- Rear door of an outdoor electrics cabinet whose face is 500 × 740.
- Datum: middle of the door's outer face, x to the right, y up. That face stands 22.4 off the cabinet.
- A welded-on aluminium rim, 494 × 734 outside, 14 wide and 4 thick, presses on a sponge seal, 6 thick when free. Its sealing face is 4.4 off the cabinet.
- The seal pushes back with 290 N, spread over 2,400 mm.
- Hinges weld to the left edge at y ±337. Lock barrels, 19 mm, at x 210, y ±200.
- Emergency stop button for a 22 mm hole at (−100, −25). Snap-in air filter for a 66 mm square opening at (−100, −282).
- Rain; opened daily.
- Five made a year.

Between the outer face and the rim there are 22.4 − 4.4 − 4 = 14 mm. A shallow pan, bent from one 1.5 mm sheet with 14 mm sides, fills exactly that and stiffens the edges. The material is 5052, which bends tightly and welds to the rim and hinges. The corners are cut clear for bending, then welded and ground.

The weak place is the hinge edge, 674 mm from hinge to hinge. The seal loads it with 0.12 N/mm. The side, the 4 mm rim and a 20 mm strip of skin bend as one section of 5,000 mm⁴, so the edge bows out by 5 × 0.12 × 674⁴ / (384 × 70,000 × 5,000) = 0.9 mm. The seal is squeezed by 6 − 4.4 = 1.6 mm, so 0.7 mm is left at the middle, and the door still seals. The seal pushes less where the edge bows, so the real bow is smaller.

The edge beyond each lock, 167 mm long, also carries half the seal along the top or bottom, 29 N at the corner. With the bend between the locks, the corner gives about 0.6 mm.

At 494 × 734 the pan stays 3 mm inside the cabinet's edges all round. The openings are laser-cut in the flat: 22.3 for the button, two of 19.2 for the locks, and the 66 square.

CAD program (CadQuery, mm):

```python
"""Door."""

import cadquery as cq

SIDES = (-1, 1)  # lower, upper
CAB_Z0 = 442
CAB_Z1 = 1182
CAB_Y = 250  # half the width
CAB_T = 1.5
CAB_MID = (CAB_Z0 + CAB_Z1) / 2
DOOR_D = 18
DOOR_INSET = 3
DOOR_RIM_T = 4
STOP_AT = (-100, 787)
FILTER_AT = (-100, 530)
FILTER_HOLE = 66
LOCKS_AT = [(210, CAB_MID + s * 200) for s in SIDES]  # two locks hold the seal evenly
LOCK_D = 19


def bent(plane, across, along, depth, t, r):
    """A channel of bent sheet: t thick, with inside radius r and its outer face on z = 0."""
    w = across / 2
    o = r + t
    return (
        cq.Workplane(plane)
        .moveTo(w, -depth)
        .lineTo(w, -o)
        .tangentArcPoint((-o, o))
        .lineTo(o - w, 0)
        .tangentArcPoint((-o, -o))
        .lineTo(-w, -depth)
        .lineTo(t - w, -depth)
        .lineTo(t - w, -o)
        .tangentArcPoint((r, r))
        .lineTo(w - o, -t)
        .tangentArcPoint((r, -r))
        .lineTo(w - t, -depth)
        .close()
        .extrude(along / 2 - 2 * t, both=True)
    )


DOOR_W, DOOR_H = 2 * (CAB_Y - DOOR_INSET), CAB_Z1 - CAB_Z0 - 2 * DOOR_INSET


def on_door(at):
    """From y and z of the product to the door's own x and y."""
    return at[0], at[1] - CAB_MID


def make_door():
    """A shallow pan whose outer face lies on z = 0."""
    depth = DOOR_D - DOOR_RIM_T
    return (
        bent("XZ", DOOR_W, DOOR_H, depth, CAB_T, CAB_T)
        .union(bent("YZ", DOOR_H, DOOR_W, depth, CAB_T, CAB_T))
        .copyWorkplane(cq.Workplane("XY"))
        .pushPoints([on_door(STOP_AT)])
        .circle(22.3 / 2)
        .cutBlind(-CAB_T)
        .pushPoints([on_door(at) for at in LOCKS_AT])
        .circle((LOCK_D + 0.2) / 2)
        .cutBlind(-CAB_T)
        .pushPoints([on_door(FILTER_AT)])
        .rect(FILTER_HOLE, FILTER_HOLE)
        .cutBlind(-CAB_T)
    )


result = make_door()
```
